A micro servo needs a cover that closes its gear room, carries the output and bolts the unit to a panel. Measured from the output axis (X away from the gear pin) and the panel's face, the mounting holes are 2.0 mm at X 8.25 and -19.25; the 22.6 x 11.3 mm case below meets it at Z -0.7 with a 0.6 mm high lip; four 1 mm screws reach Z 2.55 at X 4.35 and -15.35, Y ±4.25; a 1.0 mm pin at X -6 ends at Z 7.6 and pushes 25 N sideways; on it a 9.4 mm wheel reaches Z 2.95 and a 3.6 mm pinion with its collar Z 6.4. The output wheel, 9.7 mm across, reaches Z 6.2, its 5.6 mm thrust collar Z 6.4, its 3.96 mm neck pushes 39 N, and its lug (radius 2.75 to 4.75, 41.5 degrees wide, top at Z 7.05) must stop 100 degrees either side of +X under 0.137 N m; the horn starts at Z 8.15, and 200,000 are needed yearly.

The cover follows its gears: a low deck over the wheel on the pin, and a keyhole tower over the output wheel and pinion. Beside the wheels the walls are only about 0.6 mm, so it is moulded in nylon, parted under the 1.2 mm ears.

The neck runs in a 4.0 mm bore. A boss inside and a ring outside make it 1.65 mm long, which spreads the 39 N. The pin's socket is 0.99 mm wide and runs 0.3 mm past the pin; a conical pip outside closes it, since the socket rises above the tower's roof.

Two blocks stop the lug over about 0.55 x 2.0 mm: 37 N, or 33 MPa. The lug's track thins the tower's roof from 0.8 to 0.6 mm. The screws form their threads in 0.8 mm pilot holes.

The part in build123d (millimetres):

```python
"""Top cover, drawn with X from the middle of the case and Z up from the case's underside; the output axis is at X 5.5 and the panel's face at Z 15.4."""

import math
from build123d import *

OUTPUT_X = 5.5
PIN_X = -0.5
STOP_ANGLE = 100
LENGTH, WIDTH, CORNER_R = 22.8, 11.5, 1.0  # at the bottom seam, where the case is widest
DRAFT = 0.5  # degrees on the walls
EAR_TOP_Z, DECK_Z, TOWER_Z, TIP_Z = 16.6, 19.8, 23.2, 26.6
EDGE_R = 0.5
SLOPE_X, SLOPE_ANGLE, SLOPE_BLEND = -9.9, 8, 2
LARGE_LOBE_D, SMALL_LOBE_D = 11.4, 5.9
RING_D, RING_H, RING_R = 5.5, 0.35, 0.3
PIP_D, PIP_TOP_D, PIP_H = 2.0, 1.4, 0.4
DIMPLE_X, DIMPLE_D, DIMPLE_FLOOR_D, DIMPLE_DEPTH = 1.7, 1.3, 0.1, 0.25
EAR_SPAN, EAR_ROOT_W, EAR_TIP_W, EAR_T, EAR_R = 31.6, 8.9, 7.5, 1.2, 1.6
MOUNT_PITCH, MOUNT_D = 27.5, 2.0
WALL = 0.8
INSIDE_R = 0.2
BOTTOM_SEAM_Z, TOP_SEAM_Z = 1.6, 14.7
LEAD_IN, LEAD_ANGLE = 0.3, 30  # at the mouth of each fit
SCREW_X = 9.85
SCREW_Y = 4.25
SCREW_PILOT_D = 0.8
SCREW_PILOT_Z = 18.6
POST_R = 1.35
STAGES = [
    (0.2, 20, (10, 0.3, 1), (46, -0.3, 1)),
    (0.2, 20, (14, 0.3, 1), (46, -0.3, 1)),
    (0.3, 20, (10, 0.35, 1), (30, -0.35, 1)),
    (0.35, 25, (8, 0.3, 0.9), (26, -0.155, 1)),
]
PRESS = 0.99  # a pressed bore over its shaft, which strains the nylon by 1 %
WHEEL_ROOM_R, PINION_ROOM_R = 5.0, 2.2
PIN_D = 1.0
PIN_BOSS_D, SEAT_Z, PIN_SOCKET_Z = 2.2, 21.9, 23.3  # the cover's socket has room for the longest pin of ISO 8734
BEARING_D = 4.0
BEARING_BOSS_D = 5.2
LUG_GAPS = 3
STOP_SPAN = 20
TRACK_DEPTH = 0.2
EAR_Z = EAR_TOP_Z - EAR_T
LEAD_W = LEAD_IN * math.tan(math.radians(LEAD_ANGLE))
CEILING_Z = TOWER_Z - WALL
TRACK_Z = CEILING_Z + TRACK_DEPTH
LUG_ANGLE = LUG_GAPS * 360 / STAGES[3][3][0]
SCREWS = [(i * SCREW_X, j * SCREW_Y) for i in (-1, 1) for j in (-1, 1)]
UP = (Align.CENTER, Align.CENTER, Align.MIN)
BEHIND = (Align.MAX, Align.CENTER)


def lean(height):
    """How far a drafted wall leans in over a height."""
    return abs(height) * math.tan(math.radians(DRAFT))


def level(z, down=False):
    return Plane((0, 0, z), x_dir=(1, 0, 0), z_dir=(0, 0, -1 if down else 1))


def drafted(outline, start, end, radius=0.0, angle=DRAFT):
    """A prism of a flat outline from height start to height end, narrowing by the draft and rounded at its end."""
    plane = level(start, down=end < start)
    with BuildPart() as prism:
        extrude(plane * outline, abs(end - start), dir=plane.z_dir)
        draft(prism.faces().filter_by(Axis.Z, reverse=True), plane, angle)
        if radius:
            fillet(prism.faces().sort_by(Axis(plane.origin, plane.z_dir))[-1].edges(), radius)
    return prism.part


def case_outline(z, inset=0.0):
    """The outside of the case at height z, drawn in by inset."""
    inset += lean(z - BOTTOM_SEAM_Z)
    with BuildSketch() as outline:
        RectangleRounded(LENGTH - 2 * inset, WIDTH - 2 * inset, max(CORNER_R - inset, 0.2))
    return outline.sketch


def room_outline(z, inset=0.0, start=-LENGTH):
    """The inside of the walls at height z, round the screw posts, from x = start to the output end."""
    with BuildSketch() as outline:
        add(case_outline(z, WALL + inset))
        with Locations(*SCREWS):
            Circle(POST_R + inset, mode=Mode.SUBTRACT)
        fillet(outline.vertices(), 2 * INSIDE_R)
        with Locations((start, 0)):
            Rectangle(LENGTH, WIDTH, align=BEHIND, mode=Mode.SUBTRACT)
    return outline.sketch


def sector(inner, outer, start, span):
    with BuildSketch() as outline:
        with BuildLine():
            arcs = [CenterArc((0, 0), r, start, span) for r in (inner, outer)]
            for end in (0, 1):
                Line(arcs[0] @ end, arcs[1] @ end)
        make_face()
    return outline.sketch


with BuildPart() as cover:
    # Deck with its sloping strip and rounded edge, on a short skirt under the ears
    add(drafted(case_outline(EAR_Z), EAR_Z, DECK_Z))
    extrude(level(EAR_Z) * case_outline(EAR_Z), TOP_SEAM_Z - EAR_Z)
    with BuildSketch(Plane.XZ) as side:
        fall = (LENGTH / 2 + SLOPE_X) * math.tan(math.radians(SLOPE_ANGLE))
        Polygon((SLOPE_X, DECK_Z), (-LENGTH / 2, DECK_Z - fall), (-LENGTH / 2, 0), (LENGTH / 2, 0), (LENGTH / 2, DECK_Z), align=None)
        fillet(side.vertices().sort_by_distance((SLOPE_X, DECK_Z))[0], SLOPE_BLEND)
    extrude(amount=WIDTH, both=True, mode=Mode.INTERSECT)
    fillet([e for e in cover.edges() if e.bounding_box().min.Z > DECK_Z - EDGE_R and e.bounding_box().size.Y < WIDTH - CORNER_R], EDGE_R)
    # Keyhole tower, flush with both side walls
    with BuildPart() as tower:
        foot = DECK_Z - WALL
        with BuildSketch(level(foot)) as keyhole:
            for x, d in ((OUTPUT_X, LARGE_LOBE_D), (PIN_X, SMALL_LOBE_D)):
                with Locations((x, 0)):
                    Circle(d / 2)
            add(case_outline(foot), mode=Mode.INTERSECT)
            fillet([v for v in keyhole.vertices() if abs(v.Y) > SMALL_LOBE_D / 2], 2 * EDGE_R)
        extrude(amount=TOWER_Z - foot)
        draft(tower.faces().filter_by(Axis.Z, reverse=True), level(foot), DRAFT)
        fillet(tower.edges().group_by(Axis.Z)[-1], EDGE_R)
    # Ring round the shaft, pip over the gear pin and the dimple between them
    with Locations((OUTPUT_X, 0, TOWER_Z)):
        Cylinder(RING_D / 2, RING_H, align=UP)
    fillet(cover.edges().group_by(Axis.Z)[-1], RING_R)
    with Locations((PIN_X, 0, TOWER_Z)):
        Cone(PIP_D / 2, PIP_TOP_D / 2, PIP_H, align=UP)
    with BuildSketch(Plane.XZ.shift_origin((DIMPLE_X, 0, TOWER_Z))):
        with BuildLine():
            rim, floor = (DIMPLE_D / 2, 0), (DIMPLE_FLOOR_D / 2, -DIMPLE_DEPTH)
            Polyline(rim, (0, 0), (0, -DIMPLE_DEPTH), floor)
            RadiusArc(floor, rim, DIMPLE_D)
        make_face()
    revolve(axis=Axis((DIMPLE_X, 0, 0), (0, 0, 1)), mode=Mode.SUBTRACT)
    # Mounting ears
    with BuildSketch(level(EAR_Z)) as ears:
        root = LENGTH / 2 - WALL / 2
        Polygon((root, -EAR_ROOT_W / 2), (EAR_SPAN / 2, -EAR_TIP_W / 2), (EAR_SPAN / 2, EAR_TIP_W / 2), (root, EAR_ROOT_W / 2), align=None)
        fillet(ears.vertices().group_by(Axis.X)[-1], EAR_R)
        with Locations((MOUNT_PITCH / 2, 0)):
            Circle(MOUNT_D / 2, mode=Mode.SUBTRACT)
        mirror(about=Plane.YZ)
    extrude(amount=EAR_T, dir=(0, 0, 1))
    # Gear room, scalloped for the wheels
    add(drafted(room_outline(TOP_SEAM_Z), TOP_SEAM_Z, DECK_Z - WALL, INSIDE_R), mode=Mode.SUBTRACT)
    for x, r, top in ((PIN_X, WHEEL_ROOM_R, DECK_Z - WALL), (OUTPUT_X, WHEEL_ROOM_R, TRACK_Z), (PIN_X, PINION_ROOM_R, CEILING_Z)):
        with BuildSketch(mode=Mode.PRIVATE) as scallop:
            with Locations(Location((x, 0), 180 * (x > 0))):
                Circle(r)
        add(drafted(scallop.sketch, TOP_SEAM_Z, top, INSIDE_R), mode=Mode.SUBTRACT)
    # The roof keeps its full wall between the neck and the gear pin, outside the stop lug's track
    track = STOP_ANGLE + LUG_ANGLE / 2
    with BuildSketch(level(CEILING_Z)):
        with Locations((OUTPUT_X, 0)):
            add(sector(BEARING_D / 2, WHEEL_ROOM_R, track, 360 - 2 * track))
    extrude(amount=TRACK_DEPTH, dir=(0, 0, 1))
    # Bosses of the neck's bearing and the gear pin's socket, and two end stops
    with BuildSketch(level(SEAT_Z)):
        with Locations((PIN_X, 0)):
            Circle(PIN_BOSS_D / 2)
        with Locations((OUTPUT_X, 0)):
            Circle(BEARING_BOSS_D / 2)
            for way in (1, -1):
                add(sector(BEARING_D / 2, WHEEL_ROOM_R, way * track, way * STOP_SPAN))
    extrude(amount=TRACK_Z - SEAT_Z, dir=(0, 0, 1))
    # Bores of the neck's bearing, the gear pin's socket and the screws' pilot holes
    bores = [(OUTPUT_X, 0, SEAT_Z, TIP_Z, BEARING_D, LEAD_IN), (PIN_X, 0, SEAT_Z, PIN_SOCKET_Z, PIN_D * PRESS, LEAD_W)]
    for x, y, mouth, end, d, lead in bores + [(*screw, TOP_SEAM_Z, SCREW_PILOT_Z, SCREW_PILOT_D, LEAD_IN) for screw in SCREWS]:
        with Locations((x, y, mouth)):
            Cylinder(d / 2, end - mouth, align=UP, mode=Mode.SUBTRACT)
            Cone(d / 2 + LEAD_W, d / 2, lead, align=UP, mode=Mode.SUBTRACT)

result = cover.part
```
